Each of a mower's two front wheels turns on a fixed 8 mm axle that is held from one side only. Design the wheel's core. Datum: the wheel's middle plane, z outward.

- Two sealed 608 bearings, 8 x 22 x 7, between a collar at z -13 and a washer at z 8.
- A solid rubber tyre, 80 mm across and 34 mm wide, is cured onto the core in a hot mould and must not creep sideways.
- A snap cap closes the outer side. Its flange, 44.6 mm wide, rests at z 15.5. Its four fingers enter a 41 mm opening and catch 5 mm behind that face.
- A kerb strikes the tyre's middle with 150 N.
- Grass should not pack the inside.
- 16,000 a year.

Curing heat and kerb knocks both point to PA6-GF30, and 16,000 a year justify an injection mould.

The rim is 50 mm across and 35 mm wide. A ridge round its middle, 1.5 mm high and 2.4 mm wide, keys the rubber against creeping. Six spokes of 1.4 mm join the rim to a 27 mm boss.

The bearings sit at the boss's ends, with middles at z -9.5 and 4.5. Of a 150 N knock the outer one takes 150 x 9.5 / 14 = 102 N. Their seats are bored after moulding to 21.92 mm, a light press, because a moulded bore would not be round enough.

The cap needs a lip to catch behind, which is an undercut. A 1.6 mm disc closes the inner side against grass but stops at 41 mm. Through the ring left open outside it, the mould's core reaches up and forms the lip's back without a slide.

The part in FreeCAD (millimetres):

```python
"""Caster hub."""

import math
import FreeCAD as App
import Part
from FreeCAD import Vector

DRAFT = math.tan(math.radians(1))
FINE_DRAFT = math.tan(math.radians(0.6))
PRESS = 0.08  # of bearings in their bored seats
LEAD_IN = 0.3
CAP_R = 22.3
CAP_BORE_R = 20.5
CAP_LIP = 5
CASTER_W = 35
AXLE_SEAT, AXLE_END = -13, 8
CASTER_BEARING_D, CASTER_BEARING_W = 22, 7  # 608 bearings
CASTER_RIM_R = 25
CASTER_CAP_Z = 15.5


def turned(*profile):
    """A round body from its (radius, z) points."""
    points = [Vector(r, 0, z) for r, z in profile]
    face = Part.Face(Part.makePolygon(points + points[:1]))
    return Part.makeSolid(face.revolve(Vector(0, 0, 0), Vector(0, 0, 1), 360))


def peg(d, tip, root, draft=FINE_DRAFT):
    """A boss or core pin of diameter d at its tip, which grows toward its root."""
    return turned((0, tip), (d / 2, tip), (d / 2 + abs(root - tip) * draft, root), (0, root))


def rib(start, end, root, tip, thick=1.5):
    """A drafted rib along X, between two distances from the axis."""
    sections = []
    for z, grow in ((tip, 0), (root, abs(tip - root) * FINE_DRAFT)):
        x0, x1, y = start - grow, end + grow, thick / 2 + grow
        sections.append(Part.makePolygon([Vector(x0, -y, z), Vector(x1, -y, z), Vector(x1, y, z), Vector(x0, y, z), Vector(x0, -y, z)]))
    return Part.makeLoft(sections, True, True)


def around(shape, count):
    """Copies of a shape, evenly spaced round the Z axis."""
    return [shape.rotated(Vector(0, 0, 0), Vector(0, 0, 1), 360 * k / count) for k in range(count)]


def seat(d, floor, mouth):
    """A bored seat for a bearing of diameter d."""
    radius, lead = (d - PRESS) / 2, math.copysign(LEAD_IN, mouth - floor)
    return turned((0, floor), (radius, floor), (radius, mouth - lead), (radius + LEAD_IN, mouth), (0, mouth))


def caster_rim():
    """The rim's outside: a ridge round its middle keys the tyre."""
    edge = CASTER_W / 2
    return turned((0, -edge), (CASTER_RIM_R - 0.3, -edge), (CASTER_RIM_R, -1.2), (CASTER_RIM_R + 1.5, -1.2), (CASTER_RIM_R + 1.5, 1.2), (CASTER_RIM_R, 1.2), (CASTER_RIM_R - 0.3, edge), (0, edge))


CASTER_SPOKES, CASTER_BORE, CASTER_SEAT, CASTER_DISC = 6, 19.2, CASTER_BEARING_W + 0.1, 1.6


def caster_notches():
    """Gaps in the lip that the cap snaps behind, one over each spoke."""
    return around(rib(CAP_BORE_R - 1, CASTER_RIM_R - 2.4, CASTER_CAP_Z, AXLE_END - 1, 2.6), CASTER_SPOKES)


edge, catch = CASTER_W / 2, CASTER_CAP_Z - CAP_LIP
hub = caster_rim()
hub = hub.cut(turned((0, -edge), (CASTER_RIM_R - 2.2, -edge), (CASTER_RIM_R - 2.5, catch), (CAP_BORE_R, catch), (CAP_BORE_R, CASTER_CAP_Z), (CAP_R + 0.6, CASTER_CAP_Z), (CAP_R + 1.4, edge), (0, edge)))

# closes the inner side but for a narrow ring, through which the lip is moulded
disc = Part.makeCylinder(CAP_BORE_R, CASTER_DISC, Vector(0, 0, AXLE_SEAT))
spokes = around(rib(12, CAP_BORE_R, AXLE_SEAT, AXLE_END - 1, 1.4), CASTER_SPOKES)
spokes += around(rib(CAP_BORE_R - 0.3, CASTER_RIM_R - 1, AXLE_END - 1, AXLE_SEAT, 1.4), CASTER_SPOKES)
hub = hub.multiFuse([disc] + spokes).removeSplitter()

for notch in caster_notches():
    hub = hub.cut(notch)

hub = hub.fuse(peg(27, AXLE_END, AXLE_SEAT)).removeSplitter()
hub = hub.cut(peg(CASTER_BORE, AXLE_END, AXLE_SEAT, DRAFT))

# seats for 608 bearings
hub = hub.cut(seat(CASTER_BEARING_D, AXLE_SEAT + CASTER_SEAT, AXLE_SEAT))
hub = hub.cut(seat(CASTER_BEARING_D, AXLE_END - CASTER_SEAT, AXLE_END))

result = hub.removeSplitter()
Part.show(result)
```
